Design the gear that takes the first reduction in a greased toy gearbox, turning at 3,500 rpm on a fixed 1 mm steel pin and passing on up to 2.3 mN m; z is measured along the pin from the lid's face. On one side, 9.0 mm away, a 9-tooth motor pinion of module 0.3 (tips 3.48 mm, roots 2.1 mm) reaches from z 0.2 to 2.1, and on the other, 6.0 mm away, a 31-tooth wheel of module 0.3 (tips 9.75 mm, roots 8.37 mm) lies from z 3.8 to 5.0. A wall from z 1.6 to 2.8 separates the two, with a 4.2 mm hole round the pin, side walls stand 8.0 mm from the pin, and the next gear on the pin begins at z 5.1. We use 40,000 a year.

The centre distances give 51 teeth on the driven side and 9 on the driving side, so one piece carries both, joined through the wall's hole.

The wheel is 1.2 mm wide and lies below the wall. A plain 3.5 mm stem passes the 4.2 mm hole, so no teeth run in it. The small teeth stand clear beyond it, over the full width of the next wheel.

PA6 is quiet and tough, but it swells as it takes up moisture. The wheel's tips would stand 0.125 mm from the side walls, so I mould its teeth 0.04 mm small in radius and let them grow to size.

The bore is 1.05 mm on the 1 mm pin. A 2.1 mm hub, raised 0.1 mm, takes the thrust on a small radius and leaves 0.1 mm of end play at the lid. The injection gate sits in a well 0.3 mm deep, away from the hub.

CAD program (CadQuery, mm):

```python
"""First gear. Its pinion stands on a plain stem, which passes the wall's hole. The program's z = 0 is the wheel's back, 0.2 mm above the lid's face."""

import math
import cadquery as cq

FIRST_MESH = (0.3, 9, 51)  # module, pinion, wheel
MIDDLE_MESH = (0.3, 9, 31)
PRESSURE_ANGLE, BACKLASH = 20, 0.06
SHIFT, PINION_ADDENDUM, WHEEL_ADDENDUM, TIP_CLEARANCE, ROOT_ROUND = 0.35, 1.3, 0.75, 0.25, 0.5  # in modules
FIRST_SWELL = 0.04
GEAR_BORE = 1.05
FIRST_WHEEL, FIRST_PINION = 1.2, 3.6  # the widths of its two toothings
COLLAR_D = 2.1
THRUST_HUB = 0.1
STEM_D = 3.5
STEM_H = 2
GATE_R = 2.6
GATE_WELL = 1.4
GATE_WELL_DEPTH = 0.3


def toothing(mesh, pinion, first, swell=0):
    """The pinion or the wheel of a mesh: involute teeth with full round roots, the first pointing at that angle, shifted in by what they will swell."""
    module, pinion_count, wheel_count = mesh
    teeth, shift, addendum, dedendum = (pinion_count, SHIFT, PINION_ADDENDUM, WHEEL_ADDENDUM) if pinion else (wheel_count, -SHIFT, WHEEL_ADDENDUM, PINION_ADDENDUM)
    alpha, pitch = math.radians(PRESSURE_ANGLE), module * teeth / 2
    base, tip, root = pitch * math.cos(alpha), pitch + module * addendum - swell, pitch - module * (dedendum + TIP_CLEARANCE) - swell
    thick = module * math.pi / 2 + 2 * (module * shift - swell) * math.tan(alpha) - BACKLASH / 2
    foot = root + module * ROOT_ROUND
    start = max(base, foot)

    def polar(k, r, turn=0):
        angle = math.radians(first) + 2 * math.pi * k / teeth + turn
        return r * math.cos(angle), r * math.sin(angle)

    def flank(k, side, r):
        roll = math.acos(min(base / r, 1))
        return polar(k, r, side * (thick / 2 / pitch + math.tan(alpha) - alpha - math.tan(roll) + roll))

    knee = start + (tip - start) / 3
    arcs = [(start, knee), (knee, tip)] if pinion else [(start, tip)]
    outline = cq.Workplane("XY").moveTo(*flank(0, -1, foot))
    for k in range(teeth):
        if foot < start:
            outline = outline.lineTo(*flank(k, -1, start))
        for low, high in arcs:
            outline = outline.threePointArc(flank(k, -1, (low + high) / 2), flank(k, -1, high))
        outline = outline.lineTo(*flank(k, 1, tip))
        for low, high in reversed(arcs):
            outline = outline.threePointArc(flank(k, 1, (low + high) / 2), flank(k, 1, low))
        if foot < start:
            outline = outline.lineTo(*flank(k, 1, foot))
        outline = outline.threePointArc(polar(k + 0.5, root), flank(k + 1, -1, foot))
    return outline.close()


def pinion_teeth(mesh, drives_to):
    """A pinion with a tooth toward its wheel."""
    return toothing(mesh, True, drives_to)


def wheel_teeth(mesh, driven_from, swell=0):
    """A wheel with a gap toward its pinion."""
    return toothing(mesh, False, driven_from + 180 / mesh[2], swell)


def gate_well():
    well = cq.Solid.makeCone(GATE_WELL / 2, GATE_WELL / 2 - GATE_WELL_DEPTH / 2, GATE_WELL_DEPTH, pnt=cq.Vector(GATE_R, 0, 0))
    return cq.Workplane(obj=well)


def compound_gear(wheel_width, pinion_width, wheel, pinion):
    """The wheel's back is on z = 0, and a small hub under it takes the thrust."""
    return (
        wheel.extrude(wheel_width)
        .union(pinion.extrude(wheel_width + pinion_width))
        .union(cq.Workplane("XY").circle(COLLAR_D / 2).extrude(-THRUST_HUB))
        .cut(gate_well())
    )


stem = cq.Workplane("XY", origin=(0, 0, FIRST_WHEEL)).circle(STEM_D / 2).extrude(STEM_H)

result = (
    compound_gear(FIRST_WHEEL, FIRST_PINION, wheel_teeth(FIRST_MESH, 90, FIRST_SWELL), pinion_teeth(MIDDLE_MESH, -90))
    .union(stem)
    .faces("<Z")
    .workplane(origin=(0, 0, 0))
    .hole(GEAR_BORE)
)
```
